Inside an electric cylinder a 16 mm ball screw hangs free for up to 189 mm beyond its nut, within a hollow steel rod, and its end has to be kept from whipping. The screw ends in a seat 8 mm in diameter and 8 mm long, between its shoulder and a retaining clip 12 mm across. The rod's bore is 20 mm and closed at the far end. The screw turns at up to 3,000 rpm while the rod slides along it by up to 186 mm at 250 mm/s, so air has to get past. The load is only a few newtons of the screw's weight. There is some grease, but nobody can reach the place to renew it. 120 are needed a year.

The guide rubs on steel with almost no load and little grease, so it is acetal, which runs dry on steel and does not score the bore. It is a plain ring turned from rod; 120 a year do not pay for a mould.

The outside is 19.6 mm, 0.2 mm clear of the bore all round. That limits how far the tip can wander and also lets air through. The gap is about 12 mm² against a bore of 314, so at 250 mm/s the air passes at some 6 m/s.

The bore is 8.1 mm on the 8 mm seat. The ring can therefore turn on the screw and need not spin against the rod at full speed.

It is 7.8 mm long in an 8 mm seat, so the clip never pinches it. The outer edges have 0.5 mm chamfers, to enter the rod during assembly.

The part in CadQuery (millimetres):

```python
"""Lower tip guide."""

import cadquery as cq

rod_bore = 20
tip = (8, 8)


def tip_guide_shape(rod_bore, tip):
    """Steadies the screw's free end in the rod."""
    return (
        cq.Workplane("XY")
        .circle((rod_bore - 0.4) / 2)
        .extrude(tip[1] - 0.2)
        .edges("%CIRCLE")
        .chamfer(0.5)
        .faces(">Z")
        .workplane()
        .hole(tip[0] + 0.1)
        .edges("%CIRCLE")
        .edges(cq.selectors.RadiusNthSelector(0))
        .chamfer(0.2)
    )


result = tip_guide_shape(rod_bore, tip)
```
